CO2 enters a 167-litre culture chamber through its rear wall. The chamber has no fan, so the inlet itself must mix the gas with the chamber's air.

- Supply: CO2 at 2 bar. A full charge of 8.4 L must enter within a minute of valve time.
- The datum is the wall's chamber face. The wall is 1 mm thick and has an 8.4 mm hole.
- Behind it, the feed pipe's end stands 2 mm from the datum. It has an M8 × 1.25 internal thread, 10 mm deep.
- A sealing ring, 8.1 mm bore, 14 mm outside and 1 mm thick, lies on the datum face and must be pressed evenly. A second one fills the gap between the wall and the feed pipe.
- The ceiling is 39 mm above the axis. A sensor's grommet, 48 mm across, is centred 37 mm to one side.
- Surroundings: 37 °C and 90 % humidity, ethanol wipes, dry heat at 180 °C.
- Yearly need: 1,500.

The gas pressure can do the mixing. A 0.8 mm jet blows into a 4 mm bore, and a 3 mm hole drilled across the body just ahead of it lets chamber air in from both sides. The two openings total 14 mm², slightly more than the bore, so they don't throttle the intake. The bore runs on for 31 mm, in which gas and air mix.

The jet's 0.5 mm² passes 0.67 × 300,000 Pa × 0.5 mm² / √(189 × 295) = 0.43 g/s, or about 0.24 L/s before losses. The 8.4 L charge then takes some 35 s, still to be tested.

Everything but the cross hole is round about one axis, so the part is turned from stainless 316, which stands damp CO2 and ethanol. A 16 mm flange covers the 14 mm seal. The M8 stub reaches 7 mm into the feed pipe. Its 2.5 mm neck gives the threading tool a run-out and lies within the seals and wall, where no thread is needed.

The part in OpenSCAD (millimetres):

```openscad
// Nozzle. A Venturi: the jet draws chamber air in through the cross holes.
// z = 0 is the flange's seat on the sealing ring, 1 mm into the chamber from the wall's face; +z points into the chamber.

$fn = 96;

NOZZLE_L = 36;
STUB_L = 10;
JET_Z = -1.3;    // the 4 mm bore has its full width from here on; the 0.8 mm jet opens 1 mm behind
SUCTION_Z = 3.5; // axis of the cross holes, ahead of the jet

STUB = [[3.2, -STUB_L], [4, 0.8 - STUB_L], [4, -2.5], [3.1, -2.5], [3.1, 0]]; // M8 with its relief
NOZZLE_SKIN = [[8, 0], [8, 1.5], [5, 1.5], [5, 14], [3.5, 18], [3.5, NOZZLE_L]];

module disc(d, z0, z1) {
    translate([0, 0, z0])
        cylinder(d = d, h = z1 - z0);
}

module turned(profile) {
    rotate_extrude()
        polygon(profile);
}

difference() {
    turned(concat(
        [[0.4, -STUB_L]],
        STUB,
        NOZZLE_SKIN,
        [[2, NOZZLE_L], [2, JET_Z], [0.4, JET_Z - 1]]
    ));
    translate([0, 0, SUCTION_Z])
        rotate([0, 90, 0])
            disc(3, -6, 6);
}
```
